The console of a clinic training machine stands on a cross of steel tubes whose undersides are 10 mm above the floor, and fingers must not reach its belt drive from below. Measured forward from a line 101 mm ahead of the console's two feet, the plastic cover's lower edge, also at 10 mm, runs outside through (1, 0), (-11, ±190), (-170, ±198) and (-260, ±171); its wall is 3 mm, its corners have radii of 14 in front and 25 behind, and it comes off for service. The tubes are 80 mm wide, one along the centreline and one across it at -101, where 30 mm rubber feet stand at ±160; the floor is mopped, and 200 are needed a year.

This is a guard that carries nothing, so one flat sheet of S235, 1.5 mm thick, is enough. It lies against the undersides of the tubes and is welded there, which leaves 8.5 mm to the floor.

The outline follows the cover's, 5 mm inside its outer face. With a 3 mm wall that leaves a gap of about 2 mm all round: too narrow for a finger, and wide enough for the cover to come off without catching. The front edge keeps the cover's slight bow, and the corners have radii of 9 and 20 mm, so the gap stays even there too.

Two 32 mm holes clear the feet by 1 mm, and the feet can be screwed out with the plate in place. A laser cuts such an outline as cheaply as a rectangle and needs no tool. Powder coat after welding protects it from the mop.

The part in CadQuery (millimetres):

```python
"""Floor plate. Closes the console from below, so that no finger reaches the belt.

The plate's underside is drawn at z = 0, which lies 8.5 mm above the floor; the functions for the cover's outline count z from the floor.
"""

from math import radians, sqrt, tan
import cadquery as cq

SIDES = (-1, 1)
FOOT_H, FOOT_D = 10, 30
CONSOLE_ARM_X = -101
CONSOLE_FOOT_Y = 160
FLOOR_T, FLOOR_GAP = 1.5, 5
FRONT_X, FRONT_Z, FRONT_LEAN, CROWN, FRONT_R = -10, 70, 30, 12, 14
HALF_W, WAIST, SKIN_TOP = 190, 24, 460
FRONT_DRAFT, REAR_TAPER = 3, 0.3
SEAM = [(-170, FOOT_H), (-105, 243), (-70, 466)]
REAR_X = -260
REAR_R = 25


def corner_x(z):
    return FRONT_X - FRONT_LEAN * ((z - FRONT_Z) / (SKIN_TOP - FRONT_Z)) ** 2


def corner_y(z):
    return HALF_W - WAIST * ((z - FOOT_H) / (SKIN_TOP - FOOT_H)) ** 2


def seam_circle():
    arc = cq.Edge.makeThreePointArc(*(cq.Vector(x, z, 0) for x, z in SEAM))
    return arc.arcCenter().x, arc.arcCenter().y, arc.radius()


def seam_x(z):
    x, height, r = seam_circle()
    return x + sqrt(r * r - (z - height) ** 2)


def front_side(x, z):
    return corner_y(z) + (corner_x(z) - x) * tan(radians(FRONT_DRAFT))


def rear_side(x, z):
    return front_side(seam_x(z), z) - (seam_x(z) - x) * REAR_TAPER


rear, seam, front = REAR_X + FLOOR_GAP, SEAM[0][0], corner_x(FOOT_H) - FLOOR_GAP
half = [(x, side(x, FOOT_H) - FLOOR_GAP) for x, side in ((front, front_side), (seam, rear_side), (rear, rear_side))]

plate = (
    cq.Workplane("XY")
    .moveTo(front, -half[0][1])
    .threePointArc((front + CROWN, 0), half[0])
    .lineTo(*half[1])
    .lineTo(*half[2])
    .lineTo(rear, -half[2][1])
    .lineTo(seam, -half[1][1])
    .close()
    .extrude(FLOOR_T)
)
plate = plate.edges("|Z").edges(">X").fillet(FRONT_R - FLOOR_GAP)
plate = plate.edges("|Z").edges("<X").fillet(REAR_R - FLOOR_GAP)

feet = (
    cq.Workplane("XY")
    .pushPoints([(CONSOLE_ARM_X, s * CONSOLE_FOOT_Y) for s in SIDES])
    .circle(FOOT_D / 2 + 1)
    .extrude(FLOOR_T)
)

result = plate.cut(feet)
```
